- Joins one 8 mm plug pin to a 21 mm² stranded lead at 60 A, in an outdoor connector.
- Datum: the connector's face; depths run backwards.
- The pin enters to depth 67 at most.
- An insulator stops the tip at depth 21.8 and surrounds its first 3 mm with an 11.7 bore.
- A pocket holds the rear: 16 wide at depth 70.5, 15.4 at its floor, depth 103.2.
- A curled spring band, 12 wide and 10.4 inside when fitted, sits 3 behind the tip and supplies about 140 N of grip.
- The lead comes from behind in a ferrule for an 8 mm bore, held by two M6 x 8 set screws. The pocket has a 6.5 wide window for them from depth 82 back.
- 20,000 a year.

With the band supplying the force, the metal need only conduct and machine well, so I turn the sleeve from free-cutting brass and nickel-plate it.

The front is 11 mm outside and bored 8.15, a free fit on the pin. Two crossed slits, 0.8 wide and 36 deep, make four fingers; the slits leave room for the bore to close by about 1 mm. A groove 0.3 deep keeps the band in place. There the section is about 29 mm², so 60 A gives 2.1 A/mm².

The rear is 15 mm thick, which leaves 3.5 mm of wall round the 8 mm ferrule bore: three and a half turns of M6 thread. The screws sit at depths 86 and 97. Tightened on the ferrule, they stand about 0.9 mm proud in the window and keep the sleeve from turning. About 7 mm of solid brass separates the two bores.

The model, in FreeCAD:

```python
"""Line sleeve."""

from math import radians, tan

import FreeCAD as App
import Part
from FreeCAD import Vector

SLIT_W = 0.8
PIN_D = 8
SEAT_Z = -73
SLEEVE_WALL = 1.5
LINE_TIP = -22
PIN_PLAY = 0.15
PIN_LEAD_IN = 0.8
PIN_BORE_Z = -69
SLEEVE_SLIT = 36
BAND_IN = 3
BAND_W = 12
BAND_SUNK = 0.3
BAND_PLAY = 0.2
TERMINAL_D, TERMINAL_END, TERMINAL_BORE_D, TERMINAL_BORE_L, TERMINAL_LEAD_IN = 15, -103, 8, 24, 1  # takes a 25 mm2 ferrule
TERMINAL_SCREW_D = 6
TERMINAL_SCREW_Z = (-86, -97)


def turned(profile):
    """A profile of (radius, z) revolved about Z."""
    points = [Vector(x, 0, z) for x, z in profile]
    face = Part.Face(Part.makePolygon(points + points[:1]))
    return face.revolve(Vector(0, 0, 0), Vector(0, 0, 1), 360)


def drilled(d, start, end, point=140):
    return turned([(0, start), (d / 2, start), (d / 2, end), (0, end + (1 if end > start else -1) * d / 2 / tan(radians(point / 2)))])


pin = PIN_D
tip = LINE_TIP

r, t, groove = pin / 2 + SLEEVE_WALL, TERMINAL_D / 2, tip - BAND_IN
sleeve = turned([
    (0, tip),
    (r - 0.3, tip),
    (r, tip - 0.3),
    (r, groove + BAND_PLAY),
    (r - BAND_SUNK, groove + BAND_PLAY),
    (r - BAND_SUNK, groove - BAND_W - BAND_PLAY),
    (r, groove - BAND_W - BAND_PLAY),
    (r, SEAT_Z + 2),
    (t, SEAT_Z + 2 - (t - r)),
    (t, TERMINAL_END + 0.3),
    (t - 0.3, TERMINAL_END),
    (0, TERMINAL_END),
])

sleeve = sleeve.cut(drilled(pin + PIN_PLAY, tip, PIN_BORE_Z))
sleeve = sleeve.cut(Part.makeCone(pin / 2 + PIN_LEAD_IN, pin / 2, PIN_LEAD_IN, Vector(0, 0, tip), Vector(0, 0, -1)))
sleeve = sleeve.cut(Part.makeCone(TERMINAL_BORE_D / 2 + TERMINAL_LEAD_IN, TERMINAL_BORE_D / 2, TERMINAL_LEAD_IN, Vector(0, 0, TERMINAL_END)))
sleeve = sleeve.cut(drilled(TERMINAL_BORE_D, TERMINAL_END, TERMINAL_END + TERMINAL_BORE_L))
for z in TERMINAL_SCREW_Z:
    sleeve = sleeve.cut(Part.makeCylinder(TERMINAL_SCREW_D / 2, TERMINAL_D, Vector(0, 0, z), Vector(1, 0, 0)))
for x, y in ((SLIT_W, TERMINAL_D), (TERMINAL_D, SLIT_W)):
    sleeve = sleeve.cut(Part.makeBox(x, y, 2 * SLEEVE_SLIT, Vector(-x / 2, -y / 2, tip - SLEEVE_SLIT)))

result = sleeve.removeSplitter()
Part.show(result)
```
